- Joins a small camera to the side of its arm.
- Arm: 30 × 30 mm slotted profile; its slot takes M6 nuts at any place. Datum: the slot's centreline, on the arm's face.
- Camera: 25 × 25 × 90 mm, 75 g, lying parallel to the arm and touching its side. Its face is level with the arm's, and it has one 1/4-20 thread, 8 mm deep, 27.5 mm from the datum line.
- Camera screw: 9.5 mm long under its head.
- The camera must not turn when the arm is re-aimed by hand.
- Humid air; leaves brush past, so no sharp edges.
- Yearly need: 10.

Arm and camera present faces at one level, so a flat plate across both is enough. It is laser-cut from 5052 aluminium, tumbled to take off the edges, and anodised.

Two M6 screws, 34 mm apart in the slot, keep the plate square to the arm. The camera has only one screw, but its side lies against the arm, and that stops it turning.

Thickness follows from the camera screw: 9.5 mm less 3 mm of plate leaves 6.5 mm in an 8 mm thread, so it grips without reaching the bottom. The outline, 54 × 56 mm, stays half a millimetre inside the outer edges of arm and camera, and its corners are rounded to 4 mm.

The model, in CadQuery:

```python
"""Camera plate."""

import cadquery as cq

BAR = 30
PANEL_T = 3
CAMERA = (25, 25, 90)
CAMERA_PLATE = (54, 56, 4)
CAMERA_SCREW_PITCH = 34
CLEAR = {3: 3.4, 4: 4.5, 5: 5.5, 6: 6.6, 8: 9}

CAMERA_Y = (BAR + CAMERA[1]) / 2
CAMERA_PLATE_SCREWS = [(0, s * CAMERA_SCREW_PITCH / 2) for s in (-1, 1)]

length, width, corner = CAMERA_PLATE

plate = (
    cq.Workplane("XY")
    .center(CAMERA[1] / 2, 0)
    .rect(length, width)
    .extrude(PANEL_T)
    .edges("|Z")
    .fillet(corner)
)

holes = (
    cq.Workplane("XY")
    .pushPoints(CAMERA_PLATE_SCREWS + [(CAMERA_Y, 0)])
    .circle(CLEAR[6] / 2)
    .extrude(PANEL_T)
)

result = plate.cut(holes)
```
